Each pole of an 800 A breaker has a lower terminal. It takes the current from the moving contacts' braids, carries it through the insulating base, and ends in a plug-in contact. It is also the bearing for the moving contacts.

Datum: the axis of their 10 mm rod; y rearward, z up.

- Current sensor: y = 26 to 54, window 16.5 x 60.6 mm, outside 60 x 106 mm.
- Base: y = 54 to 74, window 16.3 x 67 mm. Both windows are centred on z = 0.
- Plug-in contact: seats at y = 126, held by an M10 screw on the centre line that reaches 15 mm in.
- Eight braid ropes, 7 mm in diameter, arrive from the front in two layers about z = −39. They may be compacted.
- The moving contacts' legs swing 13.8 mm either side of the middle.
- Racking pulls it rearward with up to 150 N, and pushes it forward with up to 400 N.
- 3000 a year.

The windows allow a bar of 16 x 60 mm, which carries 800/960 = 0.8 A/mm² and so adds little heat. It is milled from flat copper in one piece, because a joint between braid and plug-in contact would be one more place to warm up.

Behind the sensor's front face the bar runs straight to y = 126. There its end is the seat, with an M10 thread 22 mm deep. At the front, two ears reach to z = ±42 and bear on the sensor. They take the pull when the breaker is withdrawn. Bonding in the base takes the push.

The nose reaches forward to y = −15. A reamed 10.1 mm hole carries the rod, with 5.8 mm of air to the swinging legs on each side. Below it a chin drops to z = −49, and its flat front face gives the two layers of rope a place to be brazed. Eight ropes of 30 mm² hold 240 mm² of copper, so their ends, compacted to the bar's width of 16 mm, take at least 15 mm of height. With what air stays between the wires they get 17 mm, from z = −47 to −30.

Silver plating protects the seat.

The model, in FreeCAD:

```python
"""Load stud. Its nose carries the pole shaft, and the braids are brazed on its chin; its ears bear on the current sensor. It ends level with the fuse (limiter) on the pole's upper terminal, so that both plug-in contacts (clusters) seat at one depth.
The origin is on the sensor's front face, 26 mm behind the rod's axis."""

import FreeCAD as App
import Part
from FreeCAD import Vector

LOAD_Z = 130
STAB_H = 60
BASE_Y = 450
BASE_T = 20
STUD_T = 16
STUD_EAR = 6
STUD_EAR_H = 42
STUD_R = 4.2
STUD_PROUD, SENSOR_T = 1, 28  # the cluster is clamped on the stud alone, clear of the base
LIMITER_L = 51
ARM_PIVOT = (396, LOAD_Z)
HEEL_R, BRAID_D = 15, 7  # four copper ropes of 30 mm2 roll in a U from each finger to the load stud, five diameters in radius
BRAID_STUD_Z = 91
PIVOT_D = 10
PIVOT_HOLE = PIVOT_D + 0.1


def contour(points, width):
    """A closed outline in (y, z), extruded evenly about x = 0; a third number rounds that corner."""
    corners = [Vector(-width / 2, p[0], p[1]) for p in points]
    solid = Part.Face(Part.makePolygon(corners + corners[:1])).extrude(Vector(width, 0, 0))
    for u, v, radius in (p for p in points if len(p) == 3):
        middle = Vector(0, u, v)
        solid = solid.makeFillet(radius, [e for e in solid.Edges if e.CenterOfMass.distanceToPoint(middle) < 0.001])
    return solid


def stud_blank(head, length):
    """A bar through the pole base, tapped for the cluster; the ears of its head bear on y = 0."""
    half = STAB_H / 2
    bar = contour([(0, head[-1][1]), (0, half), (length, half), (length, -half), (0, -half), (0, -STUD_EAR_H), (-STUD_EAR, -STUD_EAR_H), *head], STUD_T)
    return bar.cut(Part.makeCylinder(10 / 2, 22, Vector(0, length, 0), Vector(0, -1, 0)))


y = ARM_PIVOT[0] - BASE_Y + SENSOR_T
chin = BRAID_STUD_Z - BRAID_D - 3 - LOAD_Z
part = stud_blank([(y - HEEL_R, chin, 2), (y - HEEL_R, HEEL_R, 14), (-STUD_EAR, HEEL_R, STUD_R), (-STUD_EAR, STUD_EAR_H)], SENSOR_T + BASE_T + STUD_PROUD + LIMITER_L)
part = part.cut(Part.makeCylinder(PIVOT_HOLE / 2, STUD_T, Vector(-STUD_T / 2, y, 0), Vector(1, 0, 0)))

result = part
Part.show(result)
```
